A C-shaped light board has to stand upright behind a robot's end cover, at the right-hand corner, with its open side towards the robot's middle. The board is 170 mm wide and 118 mm high, with arms 18 mm high, and its centre is 120 mm above the steel floor plate. Taking a vertical line 84 mm from the tips of its arms as datum, it fastens on three 8 mm standoffs: two 50 mm towards the open side, 50 mm above and below the centre, and one 77 mm towards the closed side at mid-height. The floor has two M4 threads, 34 and 74 mm towards the closed side and 21 mm behind the board's back. The left-hand corner has a mirrored board, and push buttons up to 40 mm deep reach through its C, which has to stay open. The only load is the board's weight and the shaking of the drive; 2,000 are needed each year.

Since the buttons need the middle of the left-hand bracket and this one mirrors it, the bracket repeats the board's C, with arms 18 mm high and an upright 20 mm wide. The arms end 64 mm from the datum line, just past the standoffs.

It stands on a leg 66 mm wide at the closed side, where the floor's threads are, and a single bend turns the leg into a 22 mm foot pointing inward. With so little load, 2 mm DC01 is stiff enough and still thick enough to press the standoffs into 4.2 mm holes. One laser cut and one fold make it; zinc keeps it from rusting. The foot's 4.5 mm holes leave a little play for lining the board up with its window.

CAD program (build123d, mm):

```python
"""Right light bracket. z = 0 is the ground, 29 below the top of the floor plate; y = 0 is the datum line, with the closed side towards -y; x = 0 is the back of the leg, with the board towards +x."""

from build123d import *

CLEARANCE = 25
LIGHT_Z = 149
THIN = 4
SHEET = 2
FLOOR = CLEARANCE + THIN
LAMP_U = (-84, 48, 86)
LAMP_H = 118
LAMP_ARM = 18
LAMP_HOLES, LAMP_FOOT, LAMP_FEET = [(-50, 50), (-50, -50), (77, 0)], 22, (34, 74)


def outline(points, radius=0):
    """A polygon with round corners, as a sketch."""
    area = sum(a[0] * b[1] - a[1] * b[0] for a, b in zip(points, points[1:] + points[:1]))
    with BuildSketch() as s:
        Polygon(*(points if area > 0 else points[::-1]), align=None)
        if radius:
            fillet(s.vertices(), radius)
    return s.sketch


def holes(points, d, top=150, depth=300):
    """Holes along z in the part that is being built, through unless top and depth are given."""
    with Locations(*[(x, y, top - depth / 2) for x, y in points]):
        Cylinder(d / 2, depth, mode=Mode.SUBTRACT)


def folded(path, thickness=SHEET):
    """The section of a sheet folded along the corners of its middle line, with one thickness as the inner radius."""
    with BuildSketch() as s:
        with BuildLine():
            FilletPolyline(*path, radius=1.5 * thickness)
        trace(line_width=thickness)
    return s.sketch


LAMP_PATH = [(-LAMP_FOOT, FLOOR + SHEET / 2), (SHEET / 2, FLOOR + SHEET / 2), (SHEET / 2, LIGHT_Z + LAMP_H / 2)]


def make_left_light_bracket():
    """Holds a light board behind its diffuser; the buttons reach through the C."""
    tip, _, end = LAMP_U
    low, high, bar = LIGHT_Z - LAMP_H / 2, LIGHT_Z + LAMP_H / 2, end - 20
    shape = [(20, 0), (end, 0), (end, high), (tip + 20, high), (tip + 20, high - LAMP_ARM), (bar, high - LAMP_ARM), (bar, low + LAMP_ARM), (tip + 20, low + LAMP_ARM), (tip + 20, low), (20, low)]
    with BuildPart() as p:
        extrude(Plane.XZ * folded(LAMP_PATH), amount=100, both=True)
        with BuildSketch(Plane.YZ):
            add(outline(shape, 3))
            with Locations(*[(u, LIGHT_Z + v) for u, v in LAMP_HOLES]):
                Circle(2.1, mode=Mode.SUBTRACT)
        extrude(amount=50, both=True, mode=Mode.INTERSECT)
        holes([(-13, u) for u in LAMP_FEET], 4.5)
    return p.part


with BuildPart() as p:
    add(make_left_light_bracket())
    mirror(about=Plane.XZ, mode=Mode.REPLACE)

result = p.part
```
